A humanoid's left thigh has two side plates, and this outer one links hip and knee; from the hip's centre (x outward, y back, z up) the hip drive's face is at x = 48, with a 15 mm pilot and six M4 threads and two 4 mm dowels on a 42 mm circle, and it gives 120 N m. The knee axis is at y = 18, z = −325, in a flanged bush (14 mm outside, 7 mm long, 1 mm flange) from x = 29, with an 18 mm axle head outside it; a 12 mm pin at y = 8, z = −75, with a 16 × 3 mm head from x = 49 and a spacer ending at x = 39, brings half of a 5 kN thrust from a 64 mm thick actuator that hangs inside down to z = −165. A front brace bolts on at y = −37 (M4 at x/z 43/−80, 40/−150, 36.5/−215), a cover needs M3 threads at y/z 0/31 on x = 58 and 10/−292 on x = 38, and 20 are needed a year.

Hip and knee faces lie 19 mm apart in x, so the plate is cranked. I mill it from 6061 plate from both sides, since bending would not hold the two bearing faces parallel.

It is 10 mm thick at the hip and 13 mm just below the actuator's pin, then tapers to 8 mm at the knee. The inner face follows the actuator and stays outside its 32 mm radius. In side view the plate runs from a 37 mm radius at the hip to 17 mm at the knee, with three triangular openings that save weight and leave diagonal members.

The pin's hole bears 2,500 / (12 × 10) = 21 MPa. A 17 mm counterbore takes the pin's head, and a 19 mm one sinks the axle's head at the knee. Threads for the brace are in the front edge and those for the cover in the outer face. There is also a shallow pocket below the hip face.

The part in build123d (millimetres):

```python
"""Left thigh outer plate."""

import functools
import math
from collections import namedtuple
from build123d import *

CUT, KEEP = Mode.SUBTRACT, Mode.INTERSECT
KNEE = (18, -325)
PITCH = {2: 0.4, 2.5: 0.45, 3: 0.5, 4: 0.7, 5: 0.8}  # ISO 261 coarse
CLEARANCE = {2: 2.4, 2.5: 2.9, 3: 3.4, 4: 4.5, 5: 5.5}  # ISO 273 medium
HEAD = {2: 3.8, 2.5: 4.5, 3: 5.5, 4: 7, 5: 8.5}  # ISO 4762
SUNK_HEAD = 2.24
LENGTHS = (4, 5, 6, 8, 10, 12, 14, 16, 18, 20, 22, 25, 30, 35, 40, 45, 50, 55, 60, 65)
DOWEL, DOWEL_FIT, DOWEL_PLAY = {3: 8, 4: 10, 5: 12}, 0.02, 0.05  # ISO 2338 lengths; how tight each is in one piece, and how free in the other
BUSH = (12, 14, 7)
PILOT = 15
CHEEK = 8
CHEEK_GAP = 1
LEAD_IN = 0.4
Drive = namedtuple("Drive", "name size d length gear out circle screw count back back_screw tie_circle tie stator stack coil air bore brake brake_d board ratio rated peak speed")
D14 = Drive("14", 14, 55, 64, 25, 38, 26, 3, 4, 30, 3, 47, 3, 40, 8, 15, 25.5, 17, 0, 38, 41, 100, 7.5, 19, 220)
D20 = Drive("20", 20, 76, 85, 33, 54, 42, 4, 6, 46, 4, 68, 3, 60, 10, 19, 43, 33, 8, 52, 56, 160, 60, 120, 185)
CROSS_PIN = 12
KNEE_ANCHOR = (8, -75)
HIP_FLOOR = (-44, -37)
THIGH_FRONT = -37
THIGH_TRUSS = 6
THIGH_OUTER = [(42, 48, 58), (-60, 48, 58), (-69, 39, 54), (-88, 39, 52), (-270, 30, 38), (-345, 30, 38)]  # z, from x, to x
KNEE_FACES = (29, -30)
ANKLE_FACE = 17
PLANES = {"x": Plane.YZ, "y": Plane.XZ, "z": Plane.XY}
AXES = {"x": Vector(1, 0, 0), "y": Vector(0, 1, 0), "z": Vector(0, 0, 1)}


def plane(axis, level):
    return PLANES[axis].offset(-level if axis == "y" else level)


def facing(way, level, spot=(0, 0)):
    """A place on the plane at that level whose z points along way ("+x", "-y", ...)."""
    flat = plane(way[1], level)
    return Plane(flat.from_local_coords(spot), flat.x_dir, AXES[way[1]] * (1 if way[0] == "+" else -1)).location


def outline(points, radius=0):
    """A polygon with round corners; a third number is that corner's own radius."""
    corners, arcs = [Vector(*p[:2]) for p in points], []
    for k, here in enumerate(corners):
        r = points[k][2] if len(points[k]) > 2 else radius
        back, ahead = (corners[k - 1] - here).normalized(), (corners[(k + 1) % len(corners)] - here).normalized()
        half = math.radians(back.get_angle(ahead)) / 2
        run = r / math.tan(half)
        arcs.append((here + back * run, here + (back + ahead).normalized() * (r / math.sin(half) - r), here + ahead * run) if r else (here, here))
    return chained(arcs)


def chained(arcs):
    edges = []
    for arc, following in zip(arcs, arcs[1:] + arcs[:1]):
        if len(arc) == 3:
            edges.append(Edge.make_three_point_arc(*arc))
        if (following[0] - arc[-1]).length > 1e-6:
            edges.append(Edge.make_line(arc[-1], following[0]))
    return Face(Wire(edges))


def wrap(*circles):
    """The outline of a band drawn anticlockwise round circles (u, v, radius); one of negative radius presses on it from outside."""
    turns = [math.atan2(b[1] - a[1], b[0] - a[0]) - math.acos((a[2] - b[2]) / math.dist(a[:2], b[:2])) for a, b in zip(circles, circles[1:] + circles[:1])]
    arcs = []
    for k, (u, v, r) in enumerate(circles):
        start, sweep = turns[k - 1], (turns[k] - turns[k - 1]) % math.tau - math.tau * (r < 0)
        arcs.append([Vector(u + r * math.cos(start + sweep * t), v + r * math.sin(start + sweep * t)) for t in ((0, 0.5, 1) if r else (0, 1))])
    return chained(arcs)


def disc(d, spot=(0, 0)):
    return Face(Wire.make_circle(d / 2, Plane(origin=(*spot, 0))))


def oblong(u0, u1, v0, v1, radius=0):
    return outline([(u0, v0), (u1, v0), (u1, v1), (u0, v1)], radius)


def polar(r, degrees, centre=(0, 0)):
    return centre[0] + r * math.cos(math.radians(degrees)), centre[1] + r * math.sin(math.radians(degrees))


def ring(d, count, start=0):
    return [polar(d / 2, start + 360 * k / count) for k in range(count)]


def slab(axis, lo, hi, shape, mode=Mode.ADD):
    """Extrudes a sketch along an axis; the sketch reads (y, z), (x, z) or (x, y)."""
    extrude(shape.moved(plane(axis, lo).location), amount=hi - lo, dir=AXES[axis], mode=mode)


def turned(profile, place=Location(), mode=Mode.ADD):
    """Revolves a profile of (radius, z) about the z of a place."""
    revolve(outline(profile).moved(place * Plane.XZ.location), Axis.Z.located(place), mode=mode)


def bore(place, d, lo, hi):
    add(Solid.make_cylinder(d / 2, hi - lo, Plane(place).offset(lo)), mode=CUT)


Bolts = namedtuple("Bolts", "seats d grip length head thick pins spare", defaults=((), ()))  # pins: dowels as thick as the screws; spare: their holes for the other side


def bolts(place, spots, d, thick, head="sunk", bite=None):
    """Screws through a piece of that thickness, which lies on the place; head: "sunk", "cap", or "bored" for a cap head in a counterbore."""
    bite = bite or 2 * d
    length = max(n for n in LENGTHS if n <= thick + bite - (d + 0.2 if head == "bored" else 0))
    return Bolts([place * Pos(*spot) for spot in spots], d, length - bite if head == "bored" else thick, length, head, thick)


def across(way, level, spots, d, thick, head="sunk", bite=None, pins=()):
    """The same, with the spots in the sketch's own coordinates."""
    return bolts(Location(), [], d, thick, head, bite)._replace(seats=[facing(way, level, spot) for spot in spots], pins=[facing(way, level, spot) for spot in pins])


def dowelled(b, place, circle, angles, spare=()):
    """The same screws, with dowels on a circle between them."""
    pins, spare = ([place * Pos(*polar(circle / 2, a)) for a in group] for group in (angles, spare))
    return b._replace(pins=pins, spare=spare)


def output_bolts(drive, place, thick, head="sunk"):
    """Friction carries the peak torque of size 14; the larger drives have two dowels in each face."""
    b = bolts(place, ring(drive.circle, drive.count, 45 if drive.count == 4 else 0), drive.screw, thick, head, 1.5 * drive.screw + 1)
    return b if drive is D14 else dowelled(b, place, drive.circle, (90, 270)) if drive.count == 4 else dowelled(b, place, drive.circle, (30, 210), (150, 330))


def passing(*patterns, room=12):
    """Clearance holes, with their countersinks or counterbores, and the dowels' sliding fits."""
    for b in patterns:
        r, top = CLEARANCE[b.d] / 2, (SUNK_HEAD * b.d + 0.1) / 2 if b.head == "sunk" else (HEAD[b.d] + 0.5) / 2
        neck = b.grip - (top - r - 0.05 if b.head == "sunk" else 0)
        mouth = [(r, neck), (top, b.grip + (0.05 if b.head == "sunk" else 0)), (top, b.grip + room), (0, b.grip + room)] if b.head != "cap" else [(r, b.grip), (0, b.grip)]
        holes = [Solid.revolve(outline([(0, 0), (r, 0), *mouth]).moved(Plane.XZ.location), 360, Axis.Z).moved(seat) for seat in b.seats]
        add([*holes, *(Solid.make_cylinder((b.d + DOWEL_PLAY) / 2, b.thick, Plane(seat)) for seat in (*b.pins, *b.spare))], mode=CUT)


def thread_depth(b):
    return b.length - b.grip + 3.5 * PITCH[b.d]


def tapped(*patterns, depth=None):
    """Threads, and the dowels' press fits."""
    holes = [(b.d, depth or thread_depth(b), seat) for b in patterns for seat in b.seats]
    holes += [(b.d - DOWEL_FIT, depth or DOWEL[b.d] / 2 + 1.5, seat) for b in patterns for seat in (*b.pins, *b.spare)]
    add([Solid.make_cylinder(d / 2, deep, Plane(seat * Rot(180, 0, 0))) for d, deep, seat in holes], mode=CUT)


def lead_in(place, d):
    """The chamfer at the mouth of a bore that lies below the place."""
    turned([(0, 0), (0, -LEAD_IN), (d / 2, -LEAD_IN), (d / 2 + LEAD_IN, 0)], place, CUT)


def piloted(b, place, thick):
    """A drive's face on a link: the screw holes, and the pilot bore that is also the cable's way."""
    passing(b)
    bore(place, PILOT, 0, thick)
    lead_in(place * Rot(180, 0, 0), PILOT)


def pivot_seat(place, inner):
    """The seat of a bush in a leg's side plate; the place lies on the inner link's face. The inner side carries the encoder."""
    bore(place, BUSH[1], CHEEK_GAP, BUSH[2])
    bore(place, AXLE_HEAD + 1, BUSH[2], CHEEK_GAP + CHEEK + 2)
    if inner:
        tapped(moved(ENCODER_BOLTS, place * Pos(0, 0, CHEEK_GAP + CHEEK)))


HIP_PITCH = facing("+x", HIP_FLOOR[1] + D20.length)
THIGH_OUT = output_bolts(D20, HIP_PITCH, 10)
TRUSS_BOLTS = {"+x": across("-y", THIGH_FRONT, [(43, -80), (40, -150), (36.5, -215)], 4, THIGH_TRUSS), "-x": across("-y", THIGH_FRONT, [(-48, -80), (-44, -150), (-37, -262)], 4, THIGH_TRUSS)}
THIGH_PIN_SOCKET = 43
THIGH_PIN_HEAD = 49
AXLE_HEAD = 18
ENCODER_EARS = 13
ENCODER_BOLTS = bolts(Location(), [(0, ENCODER_EARS), (0, -ENCODER_EARS)], 2, 1.6, "cap", 3.4)
THIGH_PANEL_BOLTS = [across("+x", 58, [(0, 31)], 3, 4, "bored")._replace(grip=4, length=10), across("+x", 38, [(10, -292)], 3, 5, bite=7)]
KNEE_PIVOTS, ANKLE_PIVOTS = ([facing(way, x, (y, 0)) for way, x in zip(("+x", "-x"), faces)] for faces, y in ((KNEE_FACES, KNEE[0]), ((ANKLE_FACE, -ANKLE_FACE), 0)))


def moved(b, place):
    return b._replace(**{key: [place * seat for seat in getattr(b, key)] for key in ("seats", "pins", "spare")})


def cranked(rows):
    """The front view of a side plate; its bends are rounded."""
    sides = [[Vector(row[k], row[0]) for row in rows] for k in (1, 2)]
    bends = [[(*tuple(b)[:2], 7 if a != b != c and (b - a).get_angle(c - b) > 8 else 0) for a, b, c in zip([side[0], *side], side, [*side[1:], side[-1]])] for side in sides]
    return outline(bends[0] + bends[1][::-1])


def thigh_plate(way, rows):
    slab("y", -45, 45, cranked(rows))
    slab("x", -70, 70, wrap((0, 0, 37), (THIGH_FRONT, -275, 0), (*KNEE, 17), (34, -110, 6)), KEEP)
    for field in ([(-24, -100), (26, -104), (-24, -152)], [(27, -118), (25, -214), (-22, -168)], [(-24, -182), (23, -228), (-24, -262)]):
        slab("x", -70, 70, outline(field, 5.5), CUT)
    pivot_seat(Pos(0, 0, KNEE[1]) * KNEE_PIVOTS[way == "-x"], way == "-x")
    slab("x", -THIGH_PIN_SOCKET, THIGH_PIN_HEAD, disc(CROSS_PIN, KNEE_ANCHOR), CUT)
    tapped(TRUSS_BOLTS[way])


@functools.cache
def make_thigh_outer_plate():
    with BuildPart() as plate:
        thigh_plate("+x", THIGH_OUTER)
        piloted(THIGH_OUT, HIP_PITCH, 10)
        slab("x", THIGH_PIN_HEAD, 70, disc(17, KNEE_ANCHOR), CUT)
        slab("x", THIGH_OUTER[0][1], THIGH_OUTER[0][2] - 6, oblong(-26, 24, -56, -33, 6.5), CUT)
        tapped(THIGH_PANEL_BOLTS[0], depth=10)
        tapped(THIGH_PANEL_BOLTS[1], depth=8)
    return plate.part


result = make_thigh_outer_plate()
```
